- Joins a satellite's solar wing to its drive shaft, and is the fixed half of the wing's root hinge.
- Datum: centre of the shaft's end flange; z outward, y up, x along the hinge.
- Flange: 100 mm across, with two M6 threads at x = ±42 and a pilot 14.96 mm across, 3 mm high. A 7 mm cable leaves its centre.
- Hinge axis: y = −22, z = 35.
- At each end of the hinge an 8 mm bolt carries a ball 8 mm wide at x = ±93.5, with a 2 mm shim outboard and a 37 mm spacer inboard. A spring 25 mm across surrounds one of the spacers.
- Outside, a pulley or damper hub is kept from turning by a 3 mm pin 12 mm above the axis.
- A latch plunger, M6, points down at each ball.
- The open boom stops against a face at z = 43.
- 17 N m about the shaft; 20 N m at the stop; 300 N at launch.
- Four a year.

Two hinges 187 mm apart must share one axis, so a single block of 7075-T6 carries all four ears, and they are drilled in line.

The body is a bar of 213 × 19 × 43 mm. It starts 12.5 mm above the hinge axis, level with the outside of the 25 mm spring. Its outer face at z = 43 is the stop. The M6 heads therefore lie in counterbores 7 mm deep.

On each side the outer ear is 7 mm thick with an 8.05 mm hole. The inner ear is 10 mm thick and tapped M8, so the bolt needs no nut. The 47 mm between them takes shim, ball and spacer.

At the stop, 20 N m tips the bar over its 9.5 mm half depth with 2.1 kN, which two preloaded M6 hold.

A 15 mm recess centres the bar on the shaft, and a 10 mm hole passes the cable. M6 threads above the balls take the latches, and 2.97 mm holes the pins.

The part in OpenSCAD (millimetres):

```openscad
// Root bracket. The origin is the middle of the hinge axis, at y = -22, z = 35 from the brief's datum; the axes point the same way.

$fn = 96;
eps = 1;

CLEAR_6 = 6.6;  // ISO 273 medium

CORE = 19;
PITCH = 44;
HINGE_W = 64;
STOP = 8;
EAR_T = 7;
FAR_EAR_T = 10;
EAR_BACK = 12;
EAR_TIP = 10;
EAR_CHAMFER = 4;
LEAF_NEAR = (PITCH - CORE) / 2;
LEAF_FAR = (PITCH + CORE) / 2;
BALL_W = 8;
HINGE_PIN = 8;
HINGE_HOLE = 8.05;
HINGE_SHIM = 2;  // between the outer ear and the ball
TONGUE_X = -EAR_T - HINGE_SHIM - BALL_W / 2;
DOWEL_R = 12;
DOWEL_HOLE = 2.97;
DOWEL_DEPTH = 5;
TONGUE_SCREW = 6;
BOOM_X = 106.5;  // outer side of the boom's hinge fittings
ROOT_BACK = 35;
ROOT_SCREW = 42;
ROOT_SINK = 7;
ROOT_SINK_D = 11;
ROOT_PILOT = 15;
ROOT_PILOT_DEPTH = 4;
CABLE_BORE = 10;

// The ears run on to the middle of the leaf.
FORK_EAR = [
    [PITCH / 2, -EAR_BACK],
    [PITCH / 2, STOP],
    [EAR_CHAMFER - EAR_TIP, STOP],
    [-EAR_TIP, STOP - EAR_CHAMFER],
    [-EAR_TIP, EAR_CHAMFER - EAR_BACK],
    [EAR_CHAMFER - EAR_TIP, -EAR_BACK]
];

module both_sides() {
    for (side = [0, 1])
        mirror([side, 0, 0])
            children();
}

// A hole along x, from x0 to x1.
module cross_bore(d, x0, x1, y = 0) {
    translate([x0, y, 0])
        rotate([0, 90, 0])
            cylinder(d = d, h = x1 - x0);
}

// The holes of the fork at +x.
module fork_bores() {
    cross_bore(HINGE_HOLE, BOOM_X - EAR_T - eps, BOOM_X + eps);
    cross_bore(HINGE_PIN, BOOM_X - HINGE_W - eps, BOOM_X - HINGE_W + FAR_EAR_T + eps);
    cross_bore(DOWEL_HOLE, BOOM_X - DOWEL_DEPTH, BOOM_X + eps, DOWEL_R);
    translate([BOOM_X + TONGUE_X, LEAF_FAR + eps, 0])
        rotate([90, 0, 0])
            cylinder(d = TONGUE_SCREW, h = CORE + 2 * eps);
}

module root_bore(x, d) {
    translate([x, PITCH / 2, -ROOT_BACK - eps])
        cylinder(d = d, h = ROOT_BACK + STOP + 2 * eps);
}

module root_bores() {
    root_bore(0, CABLE_BORE);
    translate([0, PITCH / 2, -ROOT_BACK - eps])
        cylinder(d = ROOT_PILOT, h = ROOT_PILOT_DEPTH + eps);
    for (x = [-ROOT_SCREW, ROOT_SCREW]) {
        root_bore(x, CLEAR_6);
        translate([x, PITCH / 2, STOP - ROOT_SINK])
            cylinder(d = ROOT_SINK_D, h = ROOT_SINK + eps);
    }
}

module ear(x, thickness) {
    translate([x, 0, 0])
        rotate([90, 0, 90])
            linear_extrude(thickness)
                polygon(FORK_EAR);
}

// A leaf with a pair of ears at each of the sides.
module fork_leaf() {
    translate([-BOOM_X, LEAF_NEAR, -ROOT_BACK])
        cube([2 * BOOM_X, CORE, ROOT_BACK + STOP]);
    both_sides() {
        ear(BOOM_X - EAR_T, EAR_T);
        ear(BOOM_X - HINGE_W, FAR_EAR_T);
    }
}

difference() {
    fork_leaf();
    both_sides() fork_bores();
    root_bores();
}
```
